Design the ring that measures torque at the elbow of a collaborative robot arm and carries the forearm. Datum: its seat on the gear's output flange, Z toward the forearm.
- Flange: boss Ø41, 5 high. Twelve M3 cap screws on Ø62, at 22.5° steps from 45°, every fourth place free from the first. Heads are Ø5.5 and 3 high. Under the four free places, grooves 8 wide and 0.4 deep run from r = 23 to the edge of the flange's Ø73 face, so that the ring can bend there without rubbing.
- Forearm: socket Ø90, from z = 5 to 15. Eight M4 radial screws at z = 11, from 22.5°, every 45°; 3 mm pin at 0°. A 1 mm O-ring seals at the socket's floor.
- 64 Nm lasting, 107 Nm peak.
- Strain gauges, full bridge: at least 0.7 mV/V at 64 Nm, with little response to tilt.
- 600 a year.

The ring must bend measurably under torque, yet carry the forearm's tilt. A hub and a rim are joined by four spokes, 3.8 wide and 10.5 deep. In bending each is (10.5 / 3.8)² = 7.6 times as stiff along the axis as across it: 1174 against 154 kN/mm between stiff ends 9.08 apart. So short a spoke also shears, at 282 kN/mm either way, which leaves 227 against 100 kN/mm, or 2.3 times.

At 64 Nm each spoke takes 64 / (4 × 0.0327) = 489 N. Between stiff ends, a 3 mm gauge at the root sees 489 × 3.04 / 25.3 = 59 MPa, or 0.6 mV/V. The thin rim flexes and should raise that to about 0.9, to be proved by calibration. Even a fully soft rim leaves 718 × 9.08 / 25.3 = 258 MPa at 107 Nm, low for hardened 420.

The blank is turned from hollow bar. Slots 5 wide are milled along both sides of each spoke. Between the spokes, lobes 5 thick take three screws each. After hardening, spigot, bore and seat are ground. The rim ends in a rebate for the O-ring.

CAD program (CadQuery, mm):

```python
"""Medium torque sensor. Here Z starts in the mouth of the gear's housing and points toward the gear: the seat is at z = 4, and the brief's z is 4 - z."""

import math
import cadquery as cq

GAP = 1  # running gap between two links
CLEAR = {2.5: 2.9, 3: 3.4, 4: 4.5, 8: 9}
PLAY = 0.04  # off the diameter of a ground spigot or a bonded seat
PIN_GRIP = 0.02
SOCKET_WALL, SOCKET_DEPTH = 5, 10
SCREW_LINE = 6  # from the socket's end
KEY_D = 3
REBATE_W = 1.5
REBATE_H = 0.8
SPOKES, SLOT, SPLINE_HOLES = 4, 5, 16  # torque sensor: a slot runs along each side of a spoke


def stacked(j):
    """Works out where each part of a joint begins, from the housing's mouth inward, and what it gives without end."""
    j.spigot_r = j.r - SOCKET_WALL
    j.z_spigot = -GAP - SOCKET_DEPTH
    j.z_flange = j.web - GAP
    j.z_spoke = j.z_flange - j.spoke_h
    j.spoke_angle = 360 / j.coupling_n  # midway between two coupling screws
    return j


@stacked
class Medium:
    """Joint 3"""
    r = 50
    coupling_n, coupling_m = 8, 4
    web = 5
    hub_bore_r, root_r, lobe_r, window_r, spoke_w, spoke_h = 20.5, 26, 35, 40, 3.8, 10.5  # torque sensor
    out_pcd, out_m = 62, 3


SPIGOT_WALL = 7


def polar(r, angle):
    return (r * math.cos(math.radians(angle)), r * math.sin(math.radians(angle)))


def circle_of(pcd, n, start=0):
    return [polar(pcd / 2, start + k * 360 / n) for k in range(n)]


def chamfered(points):
    """An outline of (r, z) corners; a third number breaks that corner."""
    out = []
    for before, p, after in zip(points[-1:] + points, points, points[1:] + points[:1]):
        for q in (before, after) if len(p) > 2 else (None,):
            t = p[2] / math.dist(p[:2], q[:2]) if q else 0
            out.append((p[0] + t * (q[0] - p[0]), p[1] + t * (q[1] - p[1])) if q else p)
    return out


def turned(tool, angle):
    return tool.rotate((0, 0, 0), (0, 0, 1), angle)


def coupling_angles(j):
    return [(k + 0.5) * 360 / j.coupling_n for k in range(j.coupling_n)]


def spigot_hole(j, d):
    """A hole through the spigot's wall, along X."""
    return cq.Workplane("YZ", origin=(j.spigot_r + 1, 0, -GAP - SCREW_LINE)).circle(d / 2).extrude(-(SPIGOT_WALL + 2))


def spigot_end(j, z):
    """The outer corner of a spigot that ends on z: the O-ring's rebate and the lead-in."""
    r, step = j.spigot_r - PLAY / 2, z + REBATE_H
    return [(j.spigot_r - REBATE_W, z), (j.spigot_r - REBATE_W, step), (r - 0.3, step), (r, step + 0.3)]


def output_bolts(j):
    """Three of the circular spline's holes lie under each lobe of the sensor; the fourth is under a spoke."""
    holes = circle_of(j.out_pcd, SPLINE_HOLES, j.spoke_angle)
    return [p for k, p in enumerate(holes) if k % (SPLINE_HOLES // SPOKES)]


def sensor_outline(j):
    outer, inner, bore, face = j.spigot_r - PLAY / 2, j.window_r + 0.2, j.hub_bore_r, j.z_flange
    return [(inner, j.z_spigot, 0.3), *spigot_end(j, j.z_spigot), (outer, face, 0.3), (bore, face, 0.3),
            (bore, j.z_spoke), (inner, j.z_spoke)]


def slot_ends(j):
    """The centres of a slot's two ends, beside a spoke that lies along X."""
    y = (j.spoke_w + SLOT) / 2
    return [(math.sqrt(r ** 2 - y ** 2), y) for r in (j.root_r + SLOT / 2, j.window_r - SLOT / 2)]


j = Medium

(x0, y), (x1, _) = slot_ends(j)
first = math.degrees(math.atan2(y, x1))
quarters = [j.spoke_angle + k * 360 / SPOKES for k in range(SPOKES)]
floor = (0, 0, j.z_spoke)

part = cq.Workplane("XZ").polyline(chamfered(sensor_outline(j))).close().revolve(360, (0, 0), (0, 1))

for inner, top in ((j.root_r, -GAP), (j.lobe_r, j.z_flange)):  # room for the screw heads, and the gap round the lobes
    room = cq.Workplane("XY", origin=floor).circle(j.window_r).circle(inner).extrude(top - j.z_spoke)
    spoke = (
        cq.Workplane("XY", origin=floor)
        .polyline([(0, -y), (x1, -y), polar(j.r, -first), polar(j.r, first), (x1, y), (0, y)])
        .close()
        .extrude(top - j.z_spoke)
    )
    for angle in quarters:
        room = room.cut(turned(spoke, angle))
    part = part.cut(room)

slots = (
    cq.Workplane("XY", origin=floor)
    .pushPoints([((x0 + x1) / 2, side * y) for side in (1, -1)])
    .slot2D(x1 - x0 + SLOT, SLOT)
    .extrude(j.spoke_h)
)
for angle in quarters:
    part = part.cut(turned(slots, angle))

part = part.cut(
    cq.Workplane("XY", origin=floor).pushPoints(output_bolts(j)).circle(CLEAR[j.out_m] / 2).extrude(j.spoke_h)
)

# The tapped holes and the pin hole of the spigot
for angle in coupling_angles(j):
    part = part.cut(turned(spigot_hole(j, j.coupling_m), angle))
part = part.cut(spigot_hole(j, KEY_D - PIN_GRIP))

result = part
```
